Two steel box beams slide inside a third to make a telescopic boom. At its rear end, each moving beam rides on pads, two on its top and two on its underside. This is that pad.

- The gap between beam walls is 10 mm; about 0.4 mm of play should remain after shimming, with a middle shim of 0.91 mm.
- On the narrower beam, the flat runs 44 mm each side of the middle before the bend begins.
- A 4.76 mm plate is welded on at this place, and may be cut to suit the pad.
- Each pad carries up to 8.4 kN while sliding 1 m at 100 mm/s.
- Coal dust and methane are present: no sparks, no static charge.
- 320 a year, replaceable as wear parts.

The pad must slide on painted steel and wear in its place, so it is PA6 in an antistatic grade. It is a plain block milled from plate, 100 × 24 mm with 5 mm corner radii. At 8.4 kN the pressure is 8,400 / (100 × 24) = 3.5 MPa, modest for slow sliding.

The 24 mm width lets it lie close beside the bend, where the beam's web takes the load, on the narrower beam too.

Thickness comes from the gap: 10 − 0.4 − 0.91 = 8.69 mm. With its shim, the pad stands 4.8 mm out of the welded plate, which is the depth that can wear before steel meets steel. Only 2 mm of it may be used, for the reason below.

It has no holes. A window in the welded plate holds it by its edges and the next beam keeps it in, so there is no screw head to score the wall once the pad is worn.

That hold ends before the 4.8 mm are gone. A lower pad sits 4.76 − 0.91 = 3.85 mm deep in its window. The overhanging load lifts the beam's rear end, so this pad can drop by the play above and below, 2 × 0.4 = 0.8 mm, and by all wear. After 3.85 − 0.8 = 3.05 mm of wear, upper and lower pads added together, it can slip out and let steel rub on steel. Change all four pads of a beam once that wear reaches 2 mm.

The part in CadQuery (millimetres):

```python
"""Corner pad."""

import cadquery as cq

T1 = 0.91
PAD_GAP = 10
PAD_PLAY = 0.4
STRIP, STRIP_R, STRIP_T = (100, 24), 5, PAD_GAP - PAD_PLAY - T1  # the pads that carry the boom


def make_corner_pad():
    return (
        cq.Workplane("XY")
        .rect(*STRIP)
        .extrude(STRIP_T)
        .edges("|Z")
        .fillet(STRIP_R)
    )


result = make_corner_pad()
```
